This housing closes the driven end of a linear axis and carries its pulley shaft. Measure from the inner face, the foot plane and the centre plane.

The shaft lies crosswise, 26.5 mm out and 22 mm up, in two 10 × 30 × 9 bearings whose outer faces are 70 mm apart. The belt, 15 mm wide, wraps a pulley between them and reaches 10.4 mm from the axis. It pulls inward with up to 750 N. It must be possible to thread it with the block in place; a 40 × 35 × 2 mm plate then closes the outer end flush, on M3 screws at ±15.5, 8 and 34 up.

The inner face meets an end plate: M5 screws at ±32, 9.5 up; M6 buffer studs at ±33, 38 up; 4 mm dowels at ±16.5, 7 up. A motor plate, 61 mm wide and centred on the shaft, fits either side, 78 mm apart, by M4 screws on a 29 mm square. Yearly need: 200.

Both bearings must line up, so one 30 mm H7 bore runs straight through and the finished shaft set slides in from the side. A circlip groove, 31.4 × 1.3 mm, outside each bearing holds it. At 200 a year the block is milled from 6061 bar.

It is 57 mm long, because half the motor plate, 30.5 mm, then ends flush with the outer face. At 44 mm high it has 7 mm of metal under the bore.

An 18 × 25 mm window runs from end to end for the belt, 2.1 mm clear of it above and below. A 2 mm recess sinks the closing plate.

On each side two M4 holes cross the M5 and M6 holes from the inner face. All four are opened to 4.5 mm for the first 11 mm, and the thread starts behind the crossing, down to 20.5 mm. Both sides are drilled alike, so the motor can go on either.

The model, in CadQuery:

```python
"""Drive block. Both sides take the motor plate; its threads start behind the holes that come from the inner face."""

from math import radians, tan
import cadquery as cq

PITCH = {2: 0.4, 2.5: 0.45, 3: 0.5, 4: 0.7, 5: 0.8, 6: 1}
CLEAR = {2: 2.4, 2.5: 2.7, 3: 3.4, 4: 4.5, 5: 5.5, 6: 6.6}
SEAT_LEAD_IN = 0.5
RAIL_W = 78
RAIL_DOWELS = [(y, 7) for y in (-16.5, 16.5)]  # y, z
DOWEL_D = 4
DOWEL_CORE = 3.7
DOWEL_SLIP = DOWEL_D + 0.03
BLOCK_H = 44
DRIVE_L = 57
BLOCK_CHAMFER = 2
NOTCH_Y, NOTCH_DEPTH, NOTCH_ANGLE, NOTCH_R = 13, 4, 30, 1.5
DRIVE_BORE = 26.5
AXIS_Z = 22
BLOCK_SCREWS = [(y, 9.5) for y in (-32, 32)]
BUFFERS = [(y, 38) for y in (-33, 33)]
DRIVE_TAP = (9.3, 10.6)
BUFFER_TAP = (8.6, 10.6)
HATCH_TAP = (6.8, 7.6)
BLOCK_DOWEL_DEPTH = 5
HATCH_W, HATCH_H, HATCH_T, HATCH_R, HATCH_Z, HATCH_GAP = 40, 35, 2, 3.5, 21, 0.2
HATCH_SCREWS = [(y, HATCH_Z + z) for y in (-15.5, 15.5) for z in (-13, 13)]
WINDOW_W, WINDOW_H, WINDOW_R = 18, 25, 3.5  # belt window of the blocks
FACE_SQUARE, FACE_RELIEF, FACE_THREAD, FACE_DRILL = 29, 11, 20.5, 22
BEARING_D = 30
BEARING_Y = 35
CLIP_GROOVE_D = 31.4
CLIP_GROOVE_W = 1.3


def blind_hole(d, depth, core, drilled):
    """A hole along -z: d across to its depth, then the drill's size and point."""
    profile = [(0, 0), (d / 2, 0), (d / 2, -depth), (core / 2, -depth), (core / 2, -drilled), (0, -drilled - 0.3 * core)]
    return cq.Workplane("XZ").polyline(profile).close().revolve(360, (0, 0, 0), (0, 1, 0)).val()


def tapped_hole(d, depth, drilled):
    return blind_hole(d, depth, d - PITCH[d], drilled)


def at_points(places, hole):
    """The hole at each point of a workplane, sunk against its normal."""
    return places.eachpoint(lambda loc: hole.moved(loc), useLocalCoordinates=True)


def block_body(length):
    floor_y = NOTCH_Y - NOTCH_DEPTH * tan(radians(NOTCH_ANGLE))
    half = [(RAIL_W / 2, 0), (RAIL_W / 2, BLOCK_H), (NOTCH_Y, BLOCK_H), (floor_y, BLOCK_H - NOTCH_DEPTH)]
    return (
        cq.Workplane("YZ")
        .polyline(half + [(-y, z) for y, z in reversed(half)])
        .close()
        .extrude(length)
        .edges("|X")
        .filter(lambda e: abs(e.Center().y) < NOTCH_Y + 1)
        .fillet(NOTCH_R)
    )


def make_block(length, bore_x, screw_tap):
    """x = 0 is the face toward the rail. The belt is led round the pulley through a hatch in the outer end."""
    # the chamfer does not dip through the notch
    edge = (
        cq.Workplane("XZ", origin=(length, 0, BLOCK_H))
        .polygon(4, 2 * BLOCK_CHAMFER)
        .extrude(RAIL_W / 2, both=True)
    )
    # H7 seat for two 6200 bearings
    seat = cq.Workplane("XZ", origin=(bore_x, 0, AXIS_Z)).circle(BEARING_D / 2).extrude(RAIL_W / 2, both=True)
    block = (
        block_body(length)
        .cut(edge)
        .cut(seat)
        .faces("<Y or >Y")
        .edges("%CIRCLE")
        .chamfer(SEAT_LEAD_IN)
    )
    for side in (-1, 1):
        groove = (
            cq.Workplane("XZ", origin=(bore_x, side * (BEARING_Y + CLIP_GROOVE_W / 2), AXIS_Z))
            .circle(CLIP_GROOVE_D / 2)
            .extrude(CLIP_GROOVE_W / 2, both=True)
        )
        block = block.cut(groove)  # DIN 472

    window = (
        cq.Workplane("YZ", origin=(0, 0, AXIS_Z))
        .rect(WINDOW_W, WINDOW_H)
        .extrude(length)
        .edges("|X")
        .fillet(WINDOW_R)
    )
    hatch = (
        cq.Workplane("YZ", origin=(length, 0, HATCH_Z))
        .rect(HATCH_W + 2 * HATCH_GAP, HATCH_H + 2 * HATCH_GAP)
        .extrude(-HATCH_T)
        .edges("|X")
        .fillet(HATCH_R + HATCH_GAP)
    )
    block = block.cut(window).cut(hatch)

    hatch_screws = cq.Workplane("YZ", origin=(length, 0, 0)).pushPoints(HATCH_SCREWS)
    block = block.cut(at_points(hatch_screws, tapped_hole(3, *HATCH_TAP)))
    for places, hole in ((BLOCK_SCREWS, tapped_hole(5, *screw_tap)), (BUFFERS, tapped_hole(6, *BUFFER_TAP)),
                         (RAIL_DOWELS, blind_hole(DOWEL_SLIP, BLOCK_DOWEL_DEPTH, DOWEL_CORE, BLOCK_DOWEL_DEPTH + 1))):
        block = block.cut(at_points(cq.Workplane("ZY").pushPoints([(z, y) for y, z in places]), hole))
    return block


block = make_block(DRIVE_L, DRIVE_BORE, DRIVE_TAP)
for side, plane in ((-1, "XZ"), (1, "ZX")):
    places = (
        cq.Workplane(plane, origin=(DRIVE_BORE, side * RAIL_W / 2, AXIS_Z))
        .rarray(FACE_SQUARE, FACE_SQUARE, 2, 2)
    )
    block = block.cut(places.circle(CLEAR[4] / 2).extrude(-FACE_RELIEF))
    block = block.cut(at_points(places, tapped_hole(4, FACE_THREAD, FACE_DRILL)))

result = block
```
